Cables pass through a hollow reducer in a robot's elbow, and its input shaft spins round them at up to 5,000 rpm. Design the tube that keeps them apart. It turns with the forearm. 1,500 a year.

Datum z = 0 is the reducer's output face, z forward. The forearm's floor lies on it, from z = 0 to 6, with a 30 mm H7 bore. Twelve M3 screws on a 40 mm circle clamp the floor from the front, and you may use them. They carry a peak of 23 N m. Your part goes in from the front, through a 47 mm hole in the forearm at z = 74.

The spinning shaft has a 19 mm bore and reaches from z = 1 back to -55.5; its pulley ends at -63.5. Behind that, a fixed guide with a 19 mm socket, from z = -71.5 to -67.5, must cover your rear end.

The bundle is 12 mm thick, greased, and twists ±175 degrees. Give it all the bore you can.

The 19 mm shaft bore must hold a running gap, a wall and as much cable room as possible. The tube is 18.6 mm outside, 0.2 mm clear of the shaft all round, with a 0.8 mm wall and a 17 mm bore.

A wall that thin on a tube over 70 mm long wants a strong alloy, so it is turned from 7075 aluminium. It is then tumbled smooth and anodised, because the cables rub on it.

The tube is held at one end only, so it must stand square. A 30 mm collar centres it in the floor, and a 46.5 mm flange, 2 mm thick, lies under the twelve screw heads. The flange also spreads their load, and passes the 47 mm hole with 0.25 mm to spare all round. The collar starts at z = 1.6, 0.6 mm ahead of the spinning shaft.

The front mouth flares with a 6.5 mm radius. The rear end, at -70.5, reaches 3 mm into the guide's socket.

CAD program (build123d, mm):

```python
"""A4 cable sleeve."""

import math
from types import SimpleNamespace as Sizes
from build123d import *

PITCH = {2.5: 0.45, 3: 0.5, 4: 0.7, 5: 0.8, 6: 1, 8: 1.25, 12: 1, 16: 1.5, 24: 1.5}
CLEARANCE = {2.5: 2.9, 3: 3.4, 4: 4.5, 5: 5.5, 8: 9}
FIT = 0.03
HOLLOW_17 = Sizes(size=17, ratio=50, od=84, flange=7, pcd=74, n=12, m=3, body=64, depth=28.5, out_z=20, in_z=-35.5, bore=19, shaft=24, out_d=54, out_pcd=40, in_d=32, in_pcd=25.5,
                  seat=30, torques=(16, 26, 34), rpm=7300, bath="grease", grams=(680, 200, 120))  # seat: of the cable sleeve, in the driven link
FOREARM_FLOOR = 6
SLEEVE_FLANGE = dict(A1=(55.5, 3), A4=(46.5, 2))  # diameter, thickness


def up(z):
    return Pos(0, 0, z)


def polar(r, angle):
    return r * math.cos(math.radians(angle)), r * math.sin(math.radians(angle))


def circle(at, pcd, count):
    return [at * Pos(*polar(pcd / 2, 360 * (k + 0.5) / count)) for k in range(count)]


def drilled(places, d, depth, through=True, reamed=False, sunk=None, cone=None, tip=0.36):
    """sunk: a counterbore's diameter and depth; cone: a countersink's diameter; tip: the drill's point, in radii."""
    return Sizes(kind="drilled", places=places, d=d, depth=depth, through=through, reamed=reamed, sunk=sunk, cone=cone, tip=tip)


def section(points):
    """Half of a turned section, from (radius, z) points."""
    with BuildSketch(Plane.XZ) as half:
        with BuildLine():
            Polyline(*points, close=True)
        make_face()
    return half.sketch


def spun(points):
    return Solid.revolve(section(points).face(), 360, Axis.Z)


def tap_drill_depth(f):
    return f.depth + 2 * PITCH[f.d]


def removed(f):
    """What one machined feature takes away, below z = 0."""
    r, z = f.d / 2, -f.depth
    if f.kind == "arc":
        with BuildSketch() as slot:
            SlotArc(Edge.make_three_point_arc(*(polar(f.r, f.start + k * f.sweep / 2) for k in range(3))), f.d)
        return Solid.extrude(slot.face(), (0, 0, z))
    if f.kind == "seat":
        z -= 0.6 * (f.floor is None)
        mouth = [(r + 0.6, 0.1), (r, -0.5)] if f.fit else [(r, 0.1)]
        return spun([(0, 0.1), *mouth, (r, z), (0, z)])
    if f.kind == "tapped" and not f.through:
        core = f.drill / 2
        return spun([(0, 0.1), (r, 0.1), (r, z), (core, z), (core, -tap_drill_depth(f)), (0, -tap_drill_depth(f) - 0.36 * core)])
    z -= 0.6 * f.through
    mouth = [(r, 0.1)]
    if f.kind == "drilled" and f.sunk:
        mouth = [(f.sunk[0] / 2, 0.1), (f.sunk[0] / 2, -f.sunk[1]), (r, -f.sunk[1])]
    if f.kind == "drilled" and f.cone:
        mouth = [(f.cone / 2 + 0.1, 0.1), (r, r - f.cone / 2)]
    return spun([(0, 0.1), *mouth, (r, z), (0, z if f.through else z - f.tip * r)])


def machine(features):
    """Cuts a table of seats, slots and holes from the part that is being built."""
    add([place * cut for f in features.values() for cut in [removed(f)] for place in f.places], mode=Mode.SUBTRACT)


def contour(steps, end, inner, edge):
    """The (radius, z) points of stepped diameters, with their outer corners chamfered."""
    way = 1 if inner else -1
    radii = [way * 999] + [d / 2 for d, _ in steps] + [way * 999]
    heights = [z for _, z in steps] + [end]
    points = []
    for before, r, after, low, high in zip(radii, radii[1:], radii[2:], heights, heights[1:]):
        points += [(r + way * edge, low), (r, low + edge)] if r and way * (before - r) > edge + 0.25 else [(r, low)]
        points += [(r, high - edge), (r + way * edge, high)] if r and way * (after - r) > edge + 0.25 else [(r, high)]
    return points


def trumpet(r, flare, top):
    """What a quarter round takes from the mouth of a bore."""
    with BuildSketch(Plane.XZ) as half:
        with BuildLine():
            Polyline((r + flare, top), (0, top), (0, top - flare), (r, top - flare))
            RadiusArc((r, top - flare), (r + flare, top), flare)
        make_face()
    return Solid.revolve(half.sketch.face(), 360, Axis.Z)


def lathe_body(t):
    """Adds a turned blank to the part that is being built."""
    outside, inside = contour(t.outside, t.end, False, t.edge), contour(t.inside, t.end, True, t.edge)
    add(spun(outside + inside[::-1]))
    if hasattr(t, "flare"):
        add(trumpet(t.inside[-1][0] / 2, t.flare, t.end), mode=Mode.SUBTRACT)
    if hasattr(t, "groove"):
        d, z, width = t.groove
        add(ring(d, 2 * d, z, z + width), mode=Mode.SUBTRACT)


def sleeve_sizes(u, floor, flange, gap, wall, edge, past, flare, bush=None):
    """It keeps the harness off the reducer's input shaft, and lets it out over a trumpet. Its flange lies under the output screws, and spreads their load on the casting."""
    low, od, top = u.in_z - u.out_z - past, u.bore - 2 * gap, floor + flange[1]
    inside = [(bush.seat, low), (od - 2 * wall, low + bush.length + 0.5)] if bush else [(od - 2 * wall, low)]
    return Sizes(outside=[(od, low), (u.seat - FIT, 1.6), (flange[0], floor)], inside=inside, end=top, edge=edge, flare=flare,
                 features={"output screws": drilled(circle(up(top), u.out_pcd, u.n), CLEARANCE[u.m], flange[1])})


A4_SLEEVE = sleeve_sizes(HOLLOW_17, FOREARM_FLOOR, SLEEVE_FLANGE["A4"], gap=0.2, wall=0.8, edge=0.3, past=15, flare=6.5)


def ring(inner, outer, low, high):
    return spun([(inner / 2, low), (outer / 2, low), (outer / 2, high), (inner / 2, high)])


t = A4_SLEEVE

with BuildPart() as piece:
    lathe_body(t)
    if t.features:
        machine(t.features)

result = piece.part
```
